- Hangs from a robot's turning turret and strikes the base joint's end stop; it also serves as the pointer for the joint's zero scale.
- Datum: a flat, downward face on the iron turret, 195 mm from the joint's axis, with metal for a blind hole about 26 mm deep.
- The stop, a steel lever, meets it between 29 and 54 mm below the datum, from either side, with 19.6 kN at the drive's peak torque.
- A drum of 180 mm radius, concentric with the joint, turns along with it.
- The scale's block on the base has its top 102 mm below the datum, and the dog must pass over it.
- In a crash it must outlast the lever, which starts to bend at about 36 kN. Coolant mist and dust. 300 a year.

Struck from both sides, the dog is best round, and the drum leaves 15 mm from its centre. I make it 26 mm in diameter, which clears the drum by 2 mm.

The push acts 41.5 mm below the face on average. The bending still grows inside the seat and peaks about 7 mm in, as if the arm were 45.3 mm long, so the stress there is 19,600 × 45.3 / (π × 26³ / 32) = 515 MPa. In 42CrMo4, turned from bar, then hardened and tempered to a yield of about 1000 MPa, again more than the standard promises at this thickness, it holds to about 38 kN, just longer than the lever.

The top 55 mm is pressed into the turret with 0.05 mm of interference. A thread would put a notch at the very section that bends most. The shank is ground for that fit and stays full size to 58 mm below the face, past the lever's lower edge.

The iron sets the depth of the seat. At the lever's 36 kN the mouth of a hole 26 mm deep would bear 36,000 × (6 × 41.5 + 4 × 26) / (26 × 26²) = 723 MPa, and ductile iron yields at 250 to 370 MPa by its grade, so the turret would give before the lever. Of a 55 mm seat, 52.4 mm bear between the chamfers, and 25.5 mm of the width beside the flat: 36,000 × (6 × 42.1 + 4 × 52.4) / (25.5 × 52.4²) = 238 MPa, which even the softest grade holds. The turret has metal for only about 26 mm, so I ask its designer for a hole 55 mm deep, with at least 12 mm of iron round it and 10 mm above it; the dog is drawn to suit.

The flat, 0.5 mm deep and as long as the seat, lets the air out of the blind hole. It is on the side toward the joint's axis, where the push doesn't bend the dog.

From 58 mm below the face it tapers to a point at 94 mm, 8 mm above the scale's block, where it can be read against the scale. It is painted against rust.

CAD program (build123d, mm):

```python
"""Stop dog, drawn upside down: z = 0 is the turret's face, and z runs down from it to the point."""

from typing import NamedTuple
from build123d import *

STOCK = 3
LEAD_IN = 0.6  # chamfer at the mouth of every seat
PIN_GRIP = 0.05
DOG_LENGTH = 94
DOG = 26
DOG_SHANK = 58
DOG_TIP = 17
DOG_SEAT = 55  # the turret's hole must be made as deep
DOG_VENT = 0.5  # depth of the flat that lets the air out of that hole


def outline(points, plane=Plane.XY):
    """A closed polygon; a third number rounds that corner."""
    with BuildSketch() as sketch:
        with BuildLine():
            Polyline([p[:2] for p in points], close=True)
        make_face()
        for x, y, radius in (p for p in points if len(p) > 2):
            fillet(sketch.vertices().sort_by_distance((x, y, 0))[0], radius)
    return plane * sketch.sketch


def panel(width, height, radius, plane=Plane.XY, at=(0, 0)):
    """A rectangle with round corners; an oval where the radius is half the height."""
    with BuildSketch() as sketch:
        with Locations(at):
            if radius == height / 2:
                SlotOverall(width, height)
            elif radius:
                RectangleRounded(width, height, radius)
            else:
                Rectangle(width, height)
    return plane * sketch.sketch


def turn(points, plane=Plane.XY, mode=Mode.ADD, angle=360):
    """Revolves a profile of (radius, height) about the plane's normal."""
    revolve(outline(points, Plane(plane.origin, x_dir=plane.x_dir, z_dir=-plane.y_dir)), Axis(plane.origin, plane.z_dir), angle, mode=mode)


def raise_from(sketch, plane, start, end, mode=Mode.ADD, draft=0):
    """Extrudes a flat sketch from one height over a plane to another."""
    way = plane.z_dir if end > start else -plane.z_dir
    for face in (plane.offset(start) * sketch).faces():
        extrude(face if face.normal_at().dot(way) > 0 else -face, abs(end - start), dir=way, taper=draft, mode=mode)


class Seat(NamedTuple):
    """A round cut whose floor lies in a plane.

    kind: face (open), bore (cored), pocket (from solid), spigot (round a boss), rim (beside a cored hole), groove (round a spigot),
    scallop (behind a flange, from outside).
    """
    plane: Plane
    diameter: float
    height: float
    inside: float = 0
    kind: str = "face"
    fit: bool = False


class Flat(NamedTuple):
    """An oblong face, milled down to a plane."""
    plane: Plane
    width: float
    length: float
    height: float = STOCK + 1
    cutter: int = 20


def machine(cuts):
    """Takes the machined features off the piece that is being built."""
    for cut in cuts:
        if isinstance(cut, Flat):
            raise_from(panel(cut.width, cut.length, cut.cutter / 2 if cut.cutter < min(cut.width, cut.length) else cut.length / 2), cut.plane, 0,
                       cut.height, Mode.SUBTRACT)
        elif isinstance(cut, Seat):
            r, ri, h = cut.diameter / 2, cut.inside / 2, cut.height
            wall = [(r, h - LEAD_IN), (r + LEAD_IN, h)] if cut.fit and cut.kind != "spigot" else [(r, h)]
            boss = [(ri - LEAD_IN, h), (ri, h - LEAD_IN)] if cut.kind == "spigot" else [(ri, h)]
            turn([(ri, 0), (r, 0), *wall, *boss], cut.plane, Mode.SUBTRACT)
        else:
            hole = Solid.revolve(outline(cut.profile(), Plane.XZ).face(), 360, Axis.Z)
            add([cut.plane.location * Pos(*spot) * hole for spot in cut.spots], mode=Mode.SUBTRACT)


dog_shank = (DOG + PIN_GRIP) / 2
STOP_DOG = ([(dog_shank - LEAD_IN, -DOG_SEAT), (dog_shank, 2 - DOG_SEAT), (dog_shank, DOG_SHANK), (DOG_TIP / 2, DOG_LENGTH - 4), (0.5, DOG_LENGTH)],
            [(0, -DOG_SEAT), (0, DOG_LENGTH)])
profile = STOP_DOG
# the flat runs from the pressed end to the turret's face; x points at the joint's axis
holes = [Flat(Plane((dog_shank - DOG_VENT, 0, -DOG_SEAT), x_dir=(0, 0, 1), z_dir=(1, 0, 0)), 2 * DOG_SEAT, DOG + 10)]

with BuildPart() as piece:
    turn(profile[0] + profile[1][::-1])
    machine(holes)

result = piece.part
```
